A robot's roller deck has a side member on its right that joins the two end plates and stands on two cross beams. Take the deck's middle as datum along the member, and heights from the floor. The beams' tops are at 530 mm, centred at ±194.4, with M5 screws coming up through them. The end plates' inner faces are at ±432.2, each held by an M5 screw at height 538; each puts about 110 N on the member. Totes pass above at 593. A guard rail is screwed to the outer face at ±130 and ±385 (height 568, M5), sensor brackets to the inner face at ±130 (height 543, M5), and aerials with M6 studs pass through at ±385 (height 538). 600 a year.

Every screw ends in this part, so it must be thick enough to thread in its edges. At 9.53 mm an M5 thread has 2.3 mm of metal on each side. Aluminium 6061-T6 holds such threads well.

The blank is 864.5 x 53 mm and ends at height 583, 10 mm below the totes. Three slots of 181 x 31 mm take out about 0.4 of its 1.2 kg. They leave solid lands at ±130 and ±385 for the rail, sensors and aerials.

The ends overhang the beams by 238 mm. At 110 N the strips above and below a slot see a few tens of MPa, far below yield.

The foot threads run 11.5 mm up into the slots, so they are through holes and easy to tap. Outline and slots are laser-cut and deburred; all holes are drilled in a jig. Threads are masked for powder coating.

The part in build123d (millimetres):

```python
"""Right plate."""

import collections
from build123d import *

RIVET_NUT_HOLE = 7
THIN = 1.9
RISER_Y = 209
RISER_TOP = 530
TUBE = 25.4
BEAM_Y = RISER_Y - THIN - TUBE / 2
ROLLER_Z = 568
END_Y = 437
END_T = 4.76
END_ZS = (524, 583)
SIDE_T = 9.53
END_IN = END_Y - END_T
SLOT_L, SLOT_H, SLOT_Z, SLOT_PITCH = 181, 31, 557, 254
LEG_YS = (-385, -130, 130, 385)
EDGE_Z = 538
SENSOR_Y = 130
SENSOR_SCREW_Z = 543
AERIAL_Y = 385
PITCH = {3: 0.5, 4: 0.7, 5: 0.8, 6: 1, 8: 1.25, 10: 1.5}
CLEAR = {3: 3.4, 4: 4.5, 5: 5.5, 6: 6.6, 8: 9}
SINK_D = {CLEAR[5]: 11.2, RIVET_NUT_HOLE: 9}
X, Y, Z = Vector(1, 0, 0), Vector(0, 1, 0), Vector(0, 0, 1)
SIDES = (1, -1)
Drilled = collections.namedtuple("Drilled", "at along d depth kind")  # kind: drill, ream, sink, tap or blind tap


def at(point, axis=Z, across=None):
    """A place whose z points along axis."""
    return Location(Plane(point, x_dir=across or (Y if abs(Vector(axis).X) > 0.9 else X - Vector(axis) * Vector(axis).X), z_dir=axis))


def outline_of(points, corner=0):
    """A face through points (x, y) or (x, y, radius)."""
    with BuildSketch() as shape:
        Polygon(*[p[:2] for p in points], align=None)
        for p in points:
            if radius := p[2] if len(p) > 2 else corner:
                fillet(shape.vertices().sort_by_distance(p[:2])[0], radius)
    face = shape.sketch.face()
    return face if face.normal_at().Z > 0 else -face


def plate(face, plane, thickness, mode=Mode.ADD):
    extrude(plane * face, thickness, dir=plane.z_dir, mode=mode)


def block(xs, ys, zs, mode=Mode.ADD):
    with Locations((min(xs), min(ys), min(zs))):
        Box(abs(xs[1] - xs[0]), abs(ys[1] - ys[0]), abs(zs[1] - zs[0]), align=Align.MIN, mode=mode)


def drill(holes):
    """Threads are drawn at their major diameter; a blind one has two and a half pitches of core hole under it."""
    for hole in holes:
        r, depth = hole.d / 2, hole.depth
        profile = [(0, 0), (r, 0), (r, depth), (0, depth)]
        if hole.kind == "blind tap":
            core, floor = r - PITCH[hole.d] / 2, depth + 2.5 * PITCH[hole.d]
            profile[3:] = [(core, depth), (core, floor), (0, floor + 0.6 * core)]
        if hole.kind == "sink":
            profile[1:2] = [(SINK_D[hole.d] / 2, 0), (r, SINK_D[hole.d] / 2 - r)]
        add(at(hole.at, hole.along) * Solid.revolve(Plane.XZ * outline_of(profile), 360, Axis.Z), mode=Mode.SUBTRACT)


def slot(length, width, centre=(0, 0), angle=0):
    with BuildSketch() as shape:
        with Locations(centre):
            SlotOverall(length, width, rotation=angle)
    return shape.sketch.face()


def side_holes(right):
    ends = [Drilled((s * END_IN, z, SIDE_T / 2), -s * X, 5, 15, "blind tap") for s in SIDES for z in ((EDGE_Z,) if right else (EDGE_Z, ROLLER_Z))]
    feet = [Drilled((s * BEAM_Y, RISER_TOP, SIDE_T / 2), Y, 5, SLOT_Z - SLOT_H / 2 - RISER_TOP, "tap") for s in SIDES]
    faces = [*[Drilled((*p, 0), Z, 5, SIDE_T, "tap") for p in [*[(y, ROLLER_Z) for y in LEG_YS], *[(s * SENSOR_Y, SENSOR_SCREW_Z) for s in SIDES]]], *[Drilled((s * AERIAL_Y, EDGE_Z, 0), Z, CLEAR[6], SIDE_T, "drill") for s in SIDES]]
    return ends + feet + faces * right


right = True

with BuildPart() as side:
    block((-END_IN, END_IN), (RISER_TOP, END_ZS[1]), (0, SIDE_T))
    for k in (-1, 0, 1):
        plate(slot(SLOT_L, SLOT_H, (k * SLOT_PITCH, SLOT_Z)), Plane.XY, SIDE_T, Mode.SUBTRACT)
    drill(side_holes(right))

result = side.part
```
